A lifting carriage surrounds a column. This part closes its rear: it joins two side cheeks, two rail blocks and the lifting tongue. Heights are from the lower block's centre, x from the column's middle.

- Rail blocks at 0 and 155 mm, each 60 mm wide, with M8 threads on a 40 x 40 mm square.
- Cheeks, 15 mm thick, centred at x ±61.5, with M8 threads at -18, 82 and 187 mm. Their edges end at 206 mm and lie 1 mm short of the blocks' outer faces; shims, picked to suit the two rails, fill that gap.
- A tongue 16 x 54 mm passes through at x 29.5, height 77. Its flat head, 16 mm wide, lies on the rear face from 22 to 167 mm and takes M10 screws at 35 and 154 mm.
- A cover hangs on M5 posts at height 82, x -28 and 47.
- Loads: 6.8 kN at the upper block; 3.8 kN lift at the tongue, 130 mm in front of the blocks' outer faces.
- Ten a year.

Everything meets on two flat faces, so a flat plate suffices: S355, 148 x 241 x 20 mm, laser-cut from 25 mm plate, milled flat and parallel on both faces, then drilled and tapped. A rolled face would strain the rail blocks.

The tongue's head covers some of the block screws. Those are therefore sunk 8.5 mm, below the rear face, and the head lies flat over them. That leaves 11.5 mm under each screw head. The tongue's slot has 0.3 mm all round.

The lift acts 150 mm in front of the rear face, which gives 3.8 x 0.15 = 0.57 kN m. Over the two M10 threads, 119 mm apart, that is 4.8 kN a screw, and the 20 mm plate gives them full thread.

The upper block bends the plate between the cheeks: 3.4 kN x 41.5 mm = 141 N m. Over the upper 120 mm of height that is about 18 MPa, before holes. So stiffness and thread length set the thickness, not strength. The cover's posts get M5 threads 10 mm deep.

The part in build123d (millimetres):

```python
"""Rear plate. Its y is the height, with the lower block's centre at y = 158; the rear face is on z = 0, and the blocks lie against z = 20."""

from build123d import *

PITCH = {3: 0.5, 4: 0.7, 5: 0.8, 6: 1, 8: 1.25, 10: 1.5, 12: 1.75, 16: 2, 20: 2.5, 22: 1.5, 25: 1.5, 30: 1.5}
CLEAR = {3: 3.4, 4: 4.5, 5: 5.5, 6: 6.6, 8: 9, 10: 11, 12: 13.5, 16: 17.5}
CAP_HEAD = {3: (5.5, 2.5), 4: (7, 3), 5: (8.5, 4), 6: (10, 5), 8: (13, 6), 10: (16, 8), 12: (18, 10)}  # ISO 4762: head, key
BLOCK_HOLES = 40
TONGUE_X = 29.5
TONGUE_T = 16
TONGUE_H = 54
TONGUE_Z = 235
TONGUE_PITCH = 16
TONGUE_HEAD_SCREWS = (-42, 77)
REAR_BLOCKS = (158, 313)
CHEEK_X = 54
CHEEK_T = 15
REAR_T, REAR_Z, REAR_SCREW_Z = 20, (123, 364), (140, 240, 345)
COVER_REAR_SCREWS = {-1: (-28, 240), 1: (47, 240)}
DOWN = (Align.CENTER, Align.CENTER, Align.MAX)
Z = Vector(0, 0, 1)


def on(point, normal, x_dir=None):
    """A place on a face: z looks out of it."""
    return Plane(origin=point, x_dir=x_dir, z_dir=normal).location


def corners(w, h):
    return [(x * w / 2, y * h / 2) for x in (-1, 1) for y in (-1, 1)]


def at_height(points, z):
    return [Pos(x, y, z) for x, y in points]


def drill(places, d, depth):
    with Locations(*places):
        Cylinder(d / 2, depth, align=DOWN, mode=Mode.SUBTRACT)


def tap_blind(places, d, depth):
    """A thread, and the tap drill three pitches deeper."""
    drill(places, d, depth)
    drill(places, d - PITCH[d], depth + 3 * PITCH[d])


def counterbore(places, d, depth):
    drill(places, CLEAR[d], depth)
    drill(places, CAP_HEAD[d][0] + 2, d + 0.5)


TONGUE_SCREW_Z = [k * TONGUE_PITCH for k in (-1, 0, 1)]
REAR_BLOCK_SCREWS = [(x, z + dz) for z in REAR_BLOCKS for x, dz in corners(BLOCK_HOLES, BLOCK_HOLES)]
CHEEK_SCREWS = [(s * (CHEEK_X + CHEEK_T / 2), z) for s in (-1, 1) for z in REAR_SCREW_Z]
TONGUE_SCREWS, TONGUE_PLATE_SCREWS = [[(TONGUE_X, TONGUE_Z + z) for z in heights] for heights in (TONGUE_SCREW_Z, TONGUE_HEAD_SCREWS)]

with BuildPart() as plate:
    with BuildSketch():
        with Locations((0, sum(REAR_Z) / 2)):
            RectangleRounded(2 * (CHEEK_X + CHEEK_T + 5), REAR_Z[1] - REAR_Z[0], 5)
        with Locations((TONGUE_X, TONGUE_Z)):
            Rectangle(TONGUE_T + 0.6, TONGUE_H + 0.6, mode=Mode.SUBTRACT)
    extrude(amount=REAR_T)
    counterbore([on((x, z, 0), -Z) for x, z in REAR_BLOCK_SCREWS], 8, REAR_T)
    drill(at_height(CHEEK_SCREWS, REAR_T), CLEAR[8], REAR_T)
    drill(at_height(TONGUE_PLATE_SCREWS, REAR_T), 10, REAR_T)
    tap_blind([on((x, z, 0), -Z) for x, z in COVER_REAR_SCREWS.values()], 5, 10)

result = plate.part
```
